This body houses a hand-set gas regulator. Datum: its centre; z to the front, y up.

- Above: feed tube 6.35, ending at y 17. Round it a neck with a 17.9 spigot ends at y 19; its 15 mm bore must carry delivery pressure to a gauge.
- Below: outlet fitting 12.7, ending at y −18, bore 4.6.
- Along z: poppet spring 6.5 wide from −13; poppet guide 6.92; seat 9.2 wide, 3.5 to 5.3; its retainer M10 × 0.75 to 8.5; diaphragm 31.8 wide, clamped at 12, free inside 27; nut M33 × 1, 14 to 19.
- Inlet gas reaches the poppet; delivery gas the diaphragm.
- Two 5.9 mm posts at (±13, −11) enter from behind, 9 long, with shoulders at z −15 and waists at −10. The body must slide off forward once released from below.
- 10 bar, high purity; 1,200 a year.

Tubes above and below, a diaphragm in front and posts behind suit a block: 40 × 40 and 34 deep, in 316L. It is milled on four sides. The stepped chamber is then finished on the lathe, so that guide, seat and diaphragm ledge run true. Electropolishing follows.

Inlet gas comes down a 4.6 bore into the 7 mm poppet room, which keeps a 2 mm floor behind it. Delivery gas leaves the chamber through a 4 mm hole, 10 below the centre, and joins the outlet bore. That bore starts 4 mm away from the poppet room, so inlet and outlet stay apart.

A 1.5 mm drilling leads from the chamber's floor up into the neck, outside the feed tube, so the gauge needs no pipe of its own. Beside the M33 thread the wall is 3.5 mm, thinning to 1 where the two front side edges are bevelled.

Two 6 mm holes, 10 deep, slide on the posts. An M4 hole from below meets each at its waist, for a set screw.

The model, in FreeCAD:

```python
"""Regulator body, with z to the front and y up; so FRONT points down here, and REAR up."""

import FreeCAD as App
import Part
from FreeCAD import Vector

HEADER_SOCKET = 12.8
FEED_SOCKET = 6.4
SOCKET = 2
BORE = 4.6
SEAT_BORE = 4
PILOT_H = 1
REG_W, REG_H, REG_BACK, REG_FACE, REG_BEVEL = 40, 40, -15, 19, 2.5
POST_X = 13
POST_DROP = 11
POST_PIN = 6
POST_PIN_L = 9
POST_SCREW_Z = -10
REG_THREAD, REG_PILOT_Z, REG_LEDGE_D, REG_LEDGE_Z, REG_CHAMBER_D, REG_FLOOR = 33, 14, 32, 12, 27, 8.5
RETAINER_THREAD = 10
RETAINER_PITCH = 0.75
RETAINER_Z = 5.3
REG_SEAT_Z = 3.5
GUIDE_D = 7
GUIDE_FLOOR = -13
SENSE_D, SENSE_WELL, SENSE_Z, REG_WAY_Y = 1.5, 2.5, 6, 10  # delivery pressure to the gauge
NECK_SPIGOT = 18
NECK_SEAT = 1
RELIEF = 0.3  # the groove behind an inside thread is this much larger than the thread

ORIGIN = Vector(0, 0, 0)
X_AXIS = Vector(1, 0, 0)
Z_AXIS = Vector(0, 0, 1)
FRONT = Vector(0, -1, 0)
REAR = Vector(0, 1, 0)


def stepped(start, *steps):
    """Half section about z from start: each step is (diameter, to), or (diameter, diameter, to) for a cone."""
    points, z = [(0, start)], start
    for *sizes, to in steps:
        points += [p for p in ((sizes[0] / 2, z), (sizes[-1] / 2, to)) if p != points[-1]]
        z = to
    points += [(0, z), (0, start)]
    return Part.Face(Part.makePolygon([Vector(r, 0, h) for r, h in points]))


def turned(start, *steps):
    return stepped(start, *steps).revolve(ORIGIN, Z_AXIS, 360)


body = Part.makeBox(REG_W, REG_H, REG_FACE - REG_BACK, Vector(-REG_W / 2, -REG_H / 2, REG_BACK))
body = body.makeChamfer(REG_BEVEL, [e for e in body.Edges if e.BoundBox.YLength > REG_H / 2])
body = body.cut(turned(GUIDE_FLOOR, (GUIDE_D, REG_SEAT_Z), (RETAINER_THREAD - RETAINER_PITCH, RETAINER_Z - 0.5), (RETAINER_THREAD, REG_FLOOR), (REG_CHAMBER_D, REG_LEDGE_Z),
                       (REG_LEDGE_D, REG_LEDGE_Z + PILOT_H), (REG_THREAD + RELIEF, REG_PILOT_Z), (REG_THREAD, REG_FACE)))

# inlet, from above
inlet = turned(0, (BORE, REG_H / 2 - NECK_SEAT - SOCKET), (FEED_SOCKET, REG_H / 2 - NECK_SEAT), (NECK_SPIGOT, REG_H / 2))
body = body.cut(inlet.rotated(ORIGIN, X_AXIS, -90))

# outlet
outlet = turned(REG_WAY_Y - 2.5, (BORE, REG_H / 2 - SOCKET), (HEADER_SOCKET, REG_H / 2))
body = body.cut(outlet.rotated(ORIGIN, X_AXIS, 90))

body = body.cut(Part.makeCylinder(SEAT_BORE / 2, REG_FLOOR, Vector(0, -REG_WAY_Y, 0)))
body = body.cut(Part.makeCylinder(SENSE_D / 2, REG_H, Vector(0, REG_WAY_Y, SENSE_Z), REAR))
body = body.cut(Part.makeCylinder(SENSE_WELL / 2, REG_FLOOR, Vector(0, REG_WAY_Y, SENSE_Z - 1)))

for x in (-POST_X, POST_X):  # it slides on two posts, and M4 set screws from below hold it
    body = body.cut(Part.makeCylinder(POST_PIN / 2, POST_PIN_L + 1, Vector(x, -POST_DROP, REG_BACK)))
    body = body.cut(Part.makeCylinder(2, REG_H, Vector(x, -POST_DROP, POST_SCREW_Z), FRONT))

result = body.removeSplitter()
Part.show(result)
```
